Base of a 150 g toy quadcopter. Datum: canopy seam z=0, centre line, nose −y; mm.
- Arms, swept 33.5° front and 38° rear: sockets 3.75 wide, 1.2 deep over (±22.0,−29.6), (±19.7,−46.3), (±22.1,22.1), (±21.7,41.4); 1.7×6 screws from above. Their heels press down at z=0, up to 6.2 further inboard. Each foot, at (±78,±76), takes 7 N upward. The arms' covers, 2.5 deep under z=0, end 55 inboard of the foot's axis, 20.1 wide there.
- Canopy: 3.6 bosses ending at z=5, at (±14.5,−58.5), (±20.6,49.5), screwed from below.
- Flight board: 30 wide, y=−37 to 21, underside z=3.5, 1.4 screws at (±12,−20), (±12,8). The arm headers' pins reach down to z=1.1, at x=±6.2, y=−33.25 to −25.75, and at x=±3.75 to ±11.25, y=18.
- Battery case, from the tail: centre z=−8, 32.8×10.8 at y=−25.5, widening 0.55° a side; floor barb 10 wide, y=56.3–59.3.
- Battery plug: flange 14×1.5, centred y=−31.75, z=−8; pushed and pulled 10 N.
- Camera holder: 12.2 square, face y=−67.7, axis z=−6.2; an ear on each side stands out 2.2, y=−60.7 to −58.7, down to z=−7.
- Video module: 24×15, taped at y=−46.5.

The floor is at z=−32. 100,000 yearly.

Every neighbour fastens here, so I make one ABS moulding: an open hull 14 mm deep with 1.0 mm walls.

The battery bay is a box built into it with 1.2 mm walls, 33.2 × 11.2 mm at its inner end. It widens with the case, which also lets one long slide draw out at the tail. A window in its floor catches the barb.

A landing pulls up on the arm screws and pushes the heels down. Each 3.6 mm post therefore has a gusset 8 mm long running inboard under the heel. A bulkhead and two stringers tie the front gussets to each other and to the bay. Two beams over the bay tie the rear ones.

The bulkhead also backs the plug's flange, and two hooks hold its other face, so the battery's force stays in the body. Its tab and the first beam carry the ends of the flight board. Canopy screws sit in wells open from below, and two cheeks guide the camera holder.

The model, in FreeCAD:

```python
"""Lower body."""

import math
import FreeCAD as App
import Part
from FreeCAD import Vector

WALL = 1.0
THIN_WALL = 0.9
RIB_T = 1.1
DRAFT = 0.7  # degrees, on posts, ribs and wells
PLAY = 0.15  # between mouldings that nest
BODY_SCREW, SMALL_SCREW = (1.7, 6), (1.4, 5)
PILOT, CLEARANCE = 0.78, 0.2  # pilot hole as a share of the diameter; what a through hole adds to it
BOSS_D, WELL_D, SOCKET_DEPTH, WELL_FLOOR = 3.6, 3.8, 1.2, 1.2  # a boss stands in the socket on the end of a well
SMALL_BOSS_D = 3.2
WAIST_X, WAIST_FRONT, WAIST_REAR = 21.8, -13, 6.6
NOSE = [(0, -69.5, 110), (22.3, -66.4, 6), (27.4, -29.3, 6)]
HIP = [(27.6, 13.3, 1.5), (26.8, 51, 16)]
TAIL = [(15.6, 65.6, 3), (0, 67.1, 100)]
PILLARS = [(side * x, y) for x, y in ((14.5, -58.5), (20.6, 49.5)) for side in (1, -1)]  # canopy screws
PILLAR_H = 5
KEEL = 14
HULL_RIM = [*NOSE, (WAIST_X, WAIST_FRONT, 1), (WAIST_X, WAIST_REAR, 1), *HIP, TAIL[0]]
HULL_KEEL = [(0, -62, 70), (15, -60, 5), (18.5, -29, 6), (15.5, -13, 3), (15.5, 6, 3), (18.5, 15, 3), (18.5, 49, 16), (14.5, 64, 3)]
BAY_W, BAY_H, BAY_R, BAY_Z = 33.2, 11.2, 1.8, -8  # clear section at the inner end, and its centre
BAY_FRONT, BAY_MOUTH, BAY_TAPER, BAY_WIDEST, BAY_WALL = -26, 61.3, 0.55, -3, 1.2
ROOF_WINDOWS = [(-30, -10, 18), (-17, 5, 31), (11, 17, 30), (21.7, 36.3, 31), (39.3, 57, 31)]  # from y, to y, width
BEAM_YS, BEAM_H = (20.2, 37.8), 1.8  # beams over the bay, between the gussets of the rear arms; the first rises behind the headers' pins and carries the board's rear edge
BULKHEAD_Y, STRINGER_X, STRINGER_FRONT = -33.25, 13.2, -42.3  # a bulkhead and two stringers tie the gussets of the front arms to each other and to the bay
BOARD_REST, BOARD_REST_Y = (6, 1.2), BULKHEAD_Y - 0.2  # a tab on the bulkhead's front, between the pins of the front headers, carries the board's front end and takes the push on their plugs
VENT_YS, VENT_L, VENT_W = (-54.2, -38, *range(-16, 45, 6)), 24, 3.4  # two at the video module, the rest under the battery
RIB_YS, RIB_RISE = (-8, 2), 1.5  # ribs that keep the canopy's waist in line
ROTOR_X, ROTOR_Y = 78, 76
SWEEP = {"front": 33.5, "rear": 38}  # degrees off the cross axis
FLANK = {"front": NOSE[1:], "rear": HIP}  # the side of the body that the arm leaves
NECK_X, NECK_W, ARM_TAPER, ARM_BLANK = -15.5, 16, 3, -88
EYE_IN = 5.3
EYE_SIDE = 3.2
GUSSET_L = 8
GUSSET_W = 1.4
COVER_H = 2.5
COVER_BEVEL = 1.5
COVER_END = -55
BARB_Y = 59.3
BARB_L = 3
BARB_W = 10
SOCKET = (10, 6, 5)
PLUG_Y, PLUG_W, PLUG_GUIDE_Z = -29.5, 11, -4
PLUG_FLANGE = (14, 1.5)  # it stands between the bulkhead and two hooks, which take the battery's push and pull off the board
BOARD_T = 0.8
BOARD_Z = 3.5
BOARD_HOLES = [(side * 12, y) for y in (-20, 8) for side in (1, -1)]
BOARD_TOP = BOARD_Z + BOARD_T
HOLDER_W, HOLDER_L, HOLDER_FRONT, HOLDER_EAR, CHEEK_END = 12.2, 9, -67.7, (2.2, 2, 7), -56
CAMERA_Z = -HOLDER_W / 2 - 0.1
CORNERS = {"front left": (1, "front", 50.5), "front right": (-1, "front", -48), "rear right": (-1, "rear", -137), "rear left": (1, "rear", 134)}
FORE_AFT = {"front": -1, "rear": 1}


def tan(degrees):
    return math.tan(math.radians(degrees))


def level(z):
    return App.Placement(Vector(0, 0, z), App.Rotation())


def across(y):
    """The upright plane at y, with x and z as its axes."""
    return App.Placement(Vector(0, y, 0), App.Rotation(Vector(1, 0, 0), 90))


def both_sides(half):
    return half + [(-x, y, r) for x, y, r in reversed(half) if x]


def blend(first, second, share):
    return [tuple(a + (b - a) * share for a, b in zip(p, q)) for p, q in zip(first, second)]


def outline(corners, inset, plane):
    """The wire round an anticlockwise plan whose sides are moved in by inset."""
    points = [Vector(x, y, 0) for x, y, _ in corners]
    ways = [(b - a).normalize() for a, b in zip(points, points[1:] + points[:1])]
    rounds = []
    for k, (point, corner) in enumerate(zip(points, corners)):
        before, after = ways[k - 1], ways[k]
        turn = math.atan2(before.cross(after).z, before.dot(after))
        point = point + Vector(0, 0, 1).cross(before + after) * (inset / (1 + before.dot(after)))
        radius = corner[2] and max(corner[2] - inset * math.copysign(1, turn), 0.3)
        reach, sag = radius * math.tan(abs(turn) / 2), radius * (1 / math.cos(turn / 2) - 1)
        bend = (point - before * reach, point + (after - before).normalize() * sag, point + after * reach)
        rounds.append([plane.multVec(p) for p in bend])
    edges = []
    for (start, middle, end), following in zip(rounds, rounds[1:] + rounds[:1]):
        if (end - start).Length > 1e-6:
            edges.append(Part.Arc(start, middle, end).toShape())
        if (following[0] - end).Length > 1e-6:
            edges.append(Part.LineSegment(end, following[0]).toShape())
    return Part.Wire(edges)


def lofted(sections, ruled=False):
    return Part.makeLoft(sections, True, ruled, False, 8)


def post(x, y, root, tip, d, draft=DRAFT):
    """A round post, or the pin that cores a well: d across at its tip and wider toward its root."""
    height = abs(tip - root)
    return Part.makeCone(d / 2 + height * tan(draft), d / 2, height, Vector(x, y, root), Vector(0, 0, math.copysign(1, tip - root)))


def rib(x, y, root, tip, length, width, draft=DRAFT):
    """A rib, or the blade that cores a slot: length along x and width along y at its tip."""
    plan = [(x + sx * length / 2, y + sy * width / 2, 0) for sx, sy in ((1, -1), (1, 1), (-1, 1), (-1, -1))]
    return lofted([outline(plan, -abs(tip - root) * tan(draft), level(root)), outline(plan, 0, level(tip))], ruled=True)


def brace(start, end, root, tip, width):
    """A rib between two points of the plan."""
    start, end = Vector(*start, 0), Vector(*end, 0)
    run = end - start
    heading = App.Rotation(Vector(0, 0, 1), math.degrees(math.atan2(run.y, run.x)))
    place = App.Placement((start + end) * 0.5, heading)
    return rib(0, 0, root, tip, run.Length, width).transformed(place.toMatrix())


def pilot(x, y, mouth, bottom, screw):
    """The cored hole in which a tapping screw forms its thread."""
    return post(x, y, mouth, bottom, PILOT * screw[0] - abs(bottom - mouth) * tan(DRAFT))


def span(y0, y1, z0=-40, z1=40, width=120):
    """A block that trims a form to a stretch of the body."""
    return Part.makeBox(width, y1 - y0, z1 - z0, Vector(-width / 2, y0, z0))


def hand(corner):
    """1 where the rotor turns anticlockwise, -1 where it turns clockwise."""
    side, end, _ = CORNERS[corner]
    return side * FORE_AFT[end]


def pod_place(corner):
    side, end, _ = CORNERS[corner]
    heading = FORE_AFT[end] * (SWEEP[end] if side > 0 else 180 - SWEEP[end])
    return App.Placement(Vector(side * ROTOR_X, FORE_AFT[end] * ROTOR_Y, 0), App.Rotation(Vector(0, 0, 1), heading))


def flank_x(end, inside, y):
    """Where the line that runs so far inside the body's side crosses an arm of hand 1, at y off its axis."""
    turn = App.Rotation(Vector(0, 0, 1), -SWEEP[end])
    a, b = (turn.multVec(Vector(px - ROTOR_X, abs(py) - ROTOR_Y, 0)) for px, py, _ in FLANK[end])
    slope = (b.x - a.x) / (b.y - a.y)
    return a.x + (y - a.y) * slope - inside * math.hypot(1, slope)


def eyes(end):
    """One eye against each side wall of an arm of hand 1."""
    ys = [side * (arm_half_width(flank_x(end, EYE_IN, side * NECK_W / 2)) - EYE_SIDE) for side in (-1, 1)]
    return [(flank_x(end, EYE_IN, y), y) for y in ys]


def eye_frames():
    """The eyes of all four arms in the body's plan, each with x along its arm."""
    return [pod_place(corner) * App.Placement(Vector(x, y * hand(corner), 0), App.Rotation()) for corner, (_, end, _) in CORNERS.items() for x, y in eyes(end)]


def eye_places():
    return [frame.Base for frame in eye_frames()]


def hull_form(inset=0.0):
    sections = []
    for z in (0, -KEEL / 2, inset - KEEL):
        fall = -z / KEEL
        plan = both_sides(blend(HULL_RIM, HULL_KEEL, 0.1 * fall + 0.9 * fall**2))
        sections.append(outline(plan, inset * (1 + 0.55 * fall**1.5), level(z)))
    return lofted(sections).common(span(-80, BAY_MOUTH - inset))


def bay_form(grow, y0, y1, widest=0.0, low_r=BAY_R):
    """The battery bay about its own centre line, grown on every side. Its flanks lean in from the height widest."""
    sections = []
    for y in (y0, y1):
        flare = (y - BAY_FRONT) * tan(BAY_TAPER)
        x, z = BAY_W / 2 + flare, BAY_H / 2 + flare
        half = [(x - (z + widest) * tan(DRAFT), -z, low_r), (x, widest, 0), (x - (z - widest) * tan(DRAFT), z, BAY_R)]
        sections.append(outline(both_sides(half), -grow, across(y)))
    return lofted(sections, ruled=True)


def arm_half_width(x):
    return NECK_W / 2 + (NECK_X - x) * tan(ARM_TAPER)


def arm_plan(start=ARM_BLANK):
    """The tapering arm, as far as its neck."""
    half = [(start, arm_half_width(start), 0), (NECK_X, NECK_W / 2, 0)]
    return [(x, -y, r) for x, y, r in half] + half[::-1]


def bevelled(height, bevel_w, bevel_h, inset):
    """The arm's plan raised to a height (or sunk, if it is negative) with a bevel round its flat."""
    way, slope = math.copysign(1, height), math.atan2(bevel_h, bevel_w)
    wall_h = abs(height) - bevel_h
    rings = [(0, inset), (wall_h - inset * math.tan((math.pi / 2 - slope) / 2), inset + wall_h * tan(1)), (abs(height) - inset, bevel_w + inset * math.tan(slope / 2))]
    return lofted([outline(arm_plan(), back, level(way * z)) for z, back in rings], ruled=True)


def tray_form(inset=0.0):
    return bevelled(-COVER_H, COVER_BEVEL, COVER_BEVEL, inset)


def cradles(inset=0.0):
    """The stubs of the lower body that carry the arms and continue their covers."""
    stub = tray_form(inset).common(Part.makeBox(40, 40, 20, Vector(COVER_END - PLAY - 40, -20, -10)))
    return [stub.transformed(pod_place(corner).toMatrix()) for corner in CORNERS]


def bay_room():
    return bay_form(0, BAY_FRONT, BAY_MOUTH + 1, BAY_WIDEST).translated(Vector(0, 0, BAY_Z))


def camera_notch():
    return rib(0, HOLDER_FRONT + HOLDER_L / 2 - 1, 1, CAMERA_Z - HOLDER_W / 2 - 0.1, HOLDER_W + PLAY, HOLDER_L + 2.4)


def roof_window(y0, y1, width):
    plan = [(width / 2, y0, 2.5), (width / 2, y1, 2.5), (-width / 2, y1, 2.5), (-width / 2, y0, 2.5)]
    return Part.Face(outline(plan, 0, level(0))).extrude(Vector(0, 0, BAY_Z / 2))


def vent(y):
    x, r = (VENT_L - VENT_W) / 2, VENT_W / 2
    a, b, c, d = (Vector(px, py, BAY_Z) for px, py in ((-x, y - r), (x, y - r), (x, y + r), (-x, y + r)))
    wire = Part.Wire([
        Part.LineSegment(a, b).toShape(),
        Part.Arc(b, Vector(x + r, y, BAY_Z), c).toShape(),
        Part.LineSegment(c, d).toShape(),
        Part.Arc(d, Vector(-x - r, y, BAY_Z), a).toShape(),
    ])
    return Part.Face(wire).extrude(Vector(0, 0, -KEEL))


ear_y, guide_x = HOLDER_FRONT + HOLDER_L - HOLDER_EAR[1] / 2, (PLUG_FLANGE[0] + RIB_T + PLAY + 0.1) / 2
hook_x, hook_y = PLUG_W / 2 + 2 * PLAY, PLUG_Y - SOCKET[1] / 2 + PLUG_FLANGE[1] + PLAY + RIB_T / 2
mid_hull = hull_form(WALL / 2)

# pillars for the canopy, gusseted posts for the arms, the frame between them with its rest for the board, hooked guides for the battery plug, cheeks for the camera, ribs at the waist
parts = [post(x, y, -KEEL, PILLAR_H + SOCKET_DEPTH, WELL_D + 2 * THIN_WALL) for x, y in PILLARS]
parts += [post(p.x, p.y, -KEEL, SOCKET_DEPTH, BOSS_D) for p in eye_places()]
parts += [rib(-GUSSET_L / 2, 0, -KEEL, 0, GUSSET_L, GUSSET_W).transformed(frame.toMatrix()) for frame in eye_frames()]
parts += [rib(0, BULKHEAD_Y, -KEEL, -0.2, 4 * STRINGER_X, RIB_T), rib(0, BOARD_REST_Y, -KEEL, BOARD_Z, *BOARD_REST)]
parts += [brace((side * STRINGER_X, STRINGER_FRONT), (side * STRINGER_X, BAY_FRONT + 1), -KEEL, -0.1, RIB_T) for side in (1, -1)]
parts += [brace((side * (STRINGER_X - WALL / 4), BAY_FRONT), (side * (BAY_W + BAY_WALL) / 2, BAY_FRONT), -KEEL, -1.5, 2 * RIB_T) for side in (1, -1)]
parts += [brace((side * guide_x, BULKHEAD_Y), (side * guide_x, hook_y + RIB_T / 2), -KEEL, PLUG_GUIDE_Z, RIB_T) for side in (1, -1)]
parts += [brace((side * hook_x, hook_y), (side * guide_x, hook_y), -KEEL, PLUG_GUIDE_Z, RIB_T) for side in (1, -1)]
parts += [rib(side * (HOLDER_W / 2 + 0.75), (CHEEK_END - 70) / 2, -KEEL, 0, RIB_T, CHEEK_END + 70) for side in (1, -1)]
parts += [rib(side * WAIST_X - side * WALL, y, -KEEL, -0.2, 8, RIB_T) for y in RIB_YS for side in (1, -1)]
body = parts[0].multiFuse(parts[1:])
body = body.common(mid_hull.fuse(span(-80, 80, 0)))
body = body.fuse([rib(side * (WAIST_X - WALL - PLAY - 1), y, -1, RIB_RISE, 1.8, WALL, 1) for y in RIB_YS for side in (1, -1)])

# shell, arm cradles and the walls of the bay
body = body.fuse(hull_form().cut([hull_form(WALL)] + cradles(THIN_WALL)))
body = body.fuse([outer.cut(inner).cut(mid_hull) for outer, inner in zip(cradles(), cradles(THIN_WALL))])
body = body.fuse(bay_form(BAY_WALL, BAY_FRONT, BAY_MOUTH, BAY_WIDEST, BAY_R / 2).translated(Vector(0, 0, BAY_Z)))
body = body.fuse([post(x, y, BAY_Z, BOARD_Z, SMALL_BOSS_D) for x, y in BOARD_HOLES])
body = body.fuse([rib(0, y, BAY_Z, top, BAY_W - 2, RIB_T) for y, top in zip(BEAM_YS, (BOARD_Z, BEAM_H))])
body = body.cut([bay_room(), camera_notch()])
body = body.cut(rib(0, ear_y, 1, -HOLDER_EAR[2] - 0.1, HOLDER_W + 2 * HOLDER_EAR[0] + 1, HOLDER_EAR[1] + PLAY))

# windows in the bay's roof, vents and the latch window in its floor
for y0, y1, width in ROOF_WINDOWS:
    body = body.cut(roof_window(y0, y1, width))
body = body.cut([vent(y) for y in VENT_YS])
latch_w, latch_l, latch_h = BARB_W + 1, BARB_L + 2 * PLAY, BAY_H / 2
body = body.cut(Part.makeBox(latch_w, latch_l, latch_h, Vector(-latch_w / 2, BARB_Y - BARB_L / 2 - latch_l / 2, -KEEL - latch_h / 2)))

# screw wells, sockets and pilots
body = body.cut([post(x, y, -KEEL - 2, PILLAR_H - WELL_FLOOR, WELL_D - 0.3) for x, y in PILLARS])
body = body.cut([Part.makeCylinder((BODY_SCREW[0] + CLEARANCE) / 2, 3, Vector(x, y, PILLAR_H + SOCKET_DEPTH - 3)) for x, y in PILLARS])
body = body.cut([Part.makeCylinder((BOSS_D + PLAY) / 2, SOCKET_DEPTH + 1, Vector(x, y, PILLAR_H)) for x, y in PILLARS])
body = body.cut([pilot(p.x, p.y, SOCKET_DEPTH, -BODY_SCREW[1], BODY_SCREW) for p in eye_places()])
body = body.cut([pilot(x, y, BOARD_Z, BOARD_TOP - SMALL_SCREW[1] - 0.6, SMALL_SCREW) for x, y in BOARD_HOLES])

result = body.removeSplitter()
Part.show(result)
```
